A vacuum pump on a laboratory bench stands in a shallow tray, which keeps any oil leak under it. This part is the bottom of that tray.

- Walls: four polypropylene sheets, 6 mm thick, stand round its edges. Their inner faces are 293 mm apart across the tray and 618 mm along it, and their lower edges are level with its underside.
- Stand: a flat steel plate of 254 x 440 mm rests loose on its middle. Plate, mounts, pump and filter weigh up to 52 kg.
- Leak: at least 1 litre of mineral oil must stay in, also at the joints with the walls.
- Support: a flat bench, in a room at 12 to 40 °C.
- Number: 4,000 a year. Any tool must pay back within two years.

The floor has to close the bottom of the tray against oil and pass the pump's weight to the bench. I make it from polypropylene sheet, because it can be welded to the polypropylene walls all round and bears drips of mineral oil at room temperature.

It is a plain rectangle of 293 x 618 mm, so its edges meet the inner faces of all four walls. There are no holes, as each would be a way out for the oil. The stand needs none, because it only rests here.

The sheet is 6 mm thick, like the walls, which gives the weld a full 6 mm edge. Strength doesn't decide it: 52 kg on the plate is 510 N / (254 x 440 mm) = 0.005 N/mm², and the bench lies directly underneath.

Laser cutting suits a flat outline and needs no tool that must be paid back.

The model, in build123d:

```python
"""Tray floor."""

from build123d import *

TRAY_W = 305
TRAY_L = 630
TRAY_T = 6


def span(x0, y0, x1, y1, r=0):
    """Corners (x, y, radius) of a rectangle."""
    (x0, x1), (y0, y1) = sorted((x0, x1)), sorted((y0, y1))
    return [(x0, y0, r), (x1, y0, r), (x1, y1, r), (x0, y1, r)]


def rect(w, h, r=0, at=(0, 0)):
    return span(at[0] - w / 2, at[1] - h / 2, at[0] + w / 2, at[1] + h / 2, r)


def outline(corners):
    with BuildSketch(mode=Mode.PRIVATE) as sketch:
        Polygon(*[c[:2] for c in corners], align=None)
        for x, y, r in corners:
            if r:
                fillet(sketch.vertices().sort_by_distance((x, y, 0))[0], r)
    return sketch.face()


def prism(plane, corners, height, taper=0, mode=Mode.ADD, blend=0):
    """An outline, extruded; it narrows away from the plane by the taper, and blend rounds its top."""
    with BuildPart(mode=Mode.PRIVATE) as body:
        extrude(outline(corners), height, dir=(0, 0, 1))
        if taper:
            draft(body.faces() - body.faces().filter_by(Plane.XY), Plane.XY, taper if height > 0 else -taper)
        if blend:
            fillet(body.edges().group_by(Axis.Z)[-1], blend)
    add(plane * body.part, mode=mode)


with BuildPart() as p:
    prism(Plane.XY, rect(TRAY_W - 2 * TRAY_T, TRAY_L - 2 * TRAY_T), TRAY_T)

result = p.part
```
